A cabinet cooler's upper front cover needs a seal that keeps the fan's air from leaking out round its edge; there is cabinet air at about 35 °C on both sides, and 2,000 units are built a year. Taking x from the middle and z from the underside of the unit, the cover's 1.2 mm edge follows a rectangle from x -252 to 252 and z 330.5 to 1165, 2 mm in front of flat steel lips. The side lips span x 234 to 254 on either hand, cut back to 243.5 between z 379 and 444, the top lip z 1147 to 1167 and the bottom rail z 308 to 375, of which the part below 329.5 serves another cover; spacers 7.1 mm in diameter stand on them at x ±243 (z 460, 1057) and x ±175 (z 339.5, 1156).

The cover's edge stops 2 mm short of the lips, so I take 3 mm foam and let the edge sink in by a third. Soft closed-cell EPDM should push back with roughly 25 kPa at that squeeze. On a line 1.2 mm wide and 2,677 mm long that is 80 N, or 10 N at each of the eight spacers, little enough for a thin sheet edge to stay down between them.

The frame is 18 mm wide, which the 20 mm lips can carry, and its outer edge runs 0.5 mm outside the cover's. Where the side lips are cut back, the foam is notched to the same line. The 9 mm that remains still lies under the cover's edge.

I cut the frame in one piece on a steel-rule die, with an adhesive back. It then has no corner joints to leak, and its eight 7.1 mm holes place it over the spacers.

The part in build123d (millimetres):

```python
"""Upper gasket. It has the cabinet's air on both sides. It lies on the case's lips; the cover's edge sinks a third into it."""

from build123d import *

SHEET = 1.2  # every bend has an inside radius of one thickness
COVER_STANDOFF_D = 7.1
WIDTH = 508
HEIGHT = 1167
HALF = WIDTH / 2
FRONT = 12
SEAM_Z = 330
SEAM_GAP = 1
COVER_INSET = 2
COVER_X = (COVER_INSET - HALF, HALF - COVER_INSET)
UPPER_Z = (SEAM_Z + SEAM_GAP / 2, HEIGHT - COVER_INSET)
SCREW_EDGE = 11
SIDE_SCREW_X, END_SCREW_XS = HALF - SCREW_EDGE, (-175, 175)
UPPER_SCREW_ZS = (460, 1057)
SEAM_SCREW_Z = 339.5
UPPER_SCREWS = [(s * SIDE_SCREW_X, z) for s in (-1, 1) for z in UPPER_SCREW_ZS] + [(x, z) for x in END_SCREW_XS for z in (SEAM_SCREW_Z, HEIGHT - SCREW_EDGE)]
GASKET_T, GASKET_W = 3, 18
SHELF_Z = 375
LINING_T = 5
PAN_REACH = 242
PAN_Z = SHELF_Z + LINING_T
PAN_H = 20
PAN_PLAY = 1
PAN_RIM = PAN_Z + PAN_H
PAN_LIFT = 42  # how far above its seat the pan goes in
PAN_GATE_X, PAN_GATE_Z = PAN_REACH + 1.5 * PAN_PLAY, (PAN_Z - PAN_PLAY, PAN_RIM + PAN_LIFT + 2 * PAN_PLAY)  # its way through the sides' lips


def facing(y):
    """The plane at y as seen from the front: x and z across it, its normal forward."""
    return Plane.XZ.offset(-y)


def pierce(plane, points, d, t=SHEET):
    """Cuts round holes through the sheet on the plane, in the piece that is being built."""
    with BuildSketch(plane) as holes, Locations(*points):
        Circle(d / 2)
    extrude(holes.sketch, amount=t, mode=Mode.SUBTRACT)


def cut_pan_gate(plane, t):
    """Notches the piece that is being built, so that the drain pan passes."""
    with BuildSketch(plane) as gate, Locations((0, sum(PAN_GATE_Z) / 2)):
        Rectangle(2 * PAN_GATE_X, PAN_GATE_Z[1] - PAN_GATE_Z[0])
    extrude(gate.sketch, amount=t, mode=Mode.SUBTRACT)


def foam_frame(plane, u, v, t, width=GASKET_W):
    with BuildPart() as part:
        with BuildSketch(plane), Locations((sum(u) / 2, sum(v) / 2)):
            Rectangle(u[1] - u[0], v[1] - v[0])
            Rectangle(u[1] - u[0] - 2 * width, v[1] - v[0] - 2 * width, mode=Mode.SUBTRACT)
        extrude(amount=t)
    return part.part


past = SEAM_GAP / 2
with BuildPart() as part:
    add(foam_frame(facing(FRONT), (COVER_X[0] - past, COVER_X[1] + past), (UPPER_Z[0] - past, UPPER_Z[1] + past), GASKET_T))
    pierce(facing(FRONT), UPPER_SCREWS, COVER_STANDOFF_D, GASKET_T)
    cut_pan_gate(facing(FRONT), GASKET_T)

result = part.part
```
